A damper's drive plate has to stay centred on the hub while the two twist against each other, through 22° in all. Design the bearing between them. Heights are from the drive plate's middle plane.

- Hub: a flange 94 mm across turns inside the bearing. Six stop teeth on it reach 102 mm diameter, from -3 to +3 mm.
- Drive plate: 3 mm thick, bore 95.2 mm, with six recesses 9.2 mm wide out to radius 49, at 29° + 60°n. The teeth never reach these recesses.
- A steel plate closes the space below. Its face slopes from -8.2 mm at radius 47 to -7.8 mm at radius 49.
- The bearing must turn with the drive plate and must not fall out.
- No grease, -30 to 120 °C, 2,500 rpm.
- Low cost, 20,000 a year, no selected fits.

Without grease, a moulded plain bearing is the cheap answer. PA6-GF30 keeps the steel parts from fretting on each other.

A ring 98 mm across and 3.5 mm high lies 1.2 mm below the flat faces of the stop teeth. Teeth above and plate below keep it in. Six shoes, 9 mm wide, rise from it into the drive plate's recesses. They turn the bush with the plate and stand 1 mm above it, so they bear over its full thickness.

The bore is 94.2 mm at the bottom, 0.1 mm a side over the flange, and opens slightly upward with 0.6° of draft.

A closed ring would tighten or loosen as it shrinks, swells or warms. So the ring is split by about 2 mm, midway between two shoes. Then only the shoes' thickness sets the play. Draft on both faces thins them from 1.81 mm at the drive plate's lower face to 1.74 mm at its upper one. The gap between flange and recess is 2 mm, so the play there is 0.19 to 0.26 mm a side. Whether the moulding scatter stays inside that play has to be measured on samples.

The model, in OpenSCAD:

```openscad
// Centring bush.

$fn = 360;
eps = 0.01;

HUB_L = 35;
RIVET_PCD = 76;
RIVET_HOLE = 6;
FLANGE_D = RIVET_PCD + 3 * RIVET_HOLE;  // 1.5 d beyond the rivets' centres; runs in the centring bush
STOPS = 6;
STOP_AT = 4;
// the hub's travel in degrees
DRIVE_STOP = -16;
COAST_STOP = 6;
PLAY = 0.2;
SIDE_Z = 7.7;
MOULD_DRAFT = 0.6;
BUSH_OD = FLANGE_D + 4;
BUSH_H = 3.5;
BUSH_SPLIT = 2;
SHOE_W = 9;
SHOE_TOP = 2.5;
SHOE_CORNER = 0.6;
SHOE_AT = STOP_AT + (DRIVE_STOP + COAST_STOP) / 2 + 180 / STOPS;

r_in = (FLANGE_D + PLAY) / 2;
lean = tan(MOULD_DRAFT);

module shoe(r, width, inset = 0) {
    x_in = RIVET_PCD / 2;
    offset(r = SHOE_CORNER - inset)
        offset(delta = -SHOE_CORNER)
            intersection() {
                circle(r);
                translate([x_in, -width / 2]) square([r - x_in + 1, width]);
            }
}

module one_shoe() {
    h = SHOE_TOP + SIDE_Z - BUSH_H;
    hull() {
        linear_extrude(eps) shoe(BUSH_OD / 2, SHOE_W);
        translate([0, 0, h - eps])
            linear_extrude(eps) shoe(BUSH_OD / 2, SHOE_W, h * lean);
    }
}

// the split narrows towards the bottom
module split() {
    top = BUSH_SPLIT / 2;
    bottom = BUSH_SPLIT / 2 - BUSH_H * lean;
    low = bottom - eps * lean;
    high = top + eps * lean;
    rotate([90, 0, -90])
        linear_extrude(BUSH_OD)
            polygon([
                [-low, -eps],
                [low, -eps],
                [high, BUSH_H + eps],
                [-high, BUSH_H + eps],
            ]);
}

module bore() {
    translate([0, 0, -eps])
        cylinder(h = HUB_L + eps, r1 = r_in - eps * lean, r2 = r_in + HUB_L * lean);
}

// z = 0 is the underside of the bush here
module bush() {
    difference() {
        union() {
            difference() {
                cylinder(h = BUSH_H, r1 = BUSH_OD / 2, r2 = BUSH_OD / 2 - BUSH_H * lean);
                split();
            }
            for (i = [0 : STOPS - 1])
                translate([0, 0, BUSH_H])
                    rotate(SHOE_AT + i * 360 / STOPS)
                        one_shoe();
        }
        bore();
    }
}

translate([0, 0, -SIDE_Z]) bush();
```
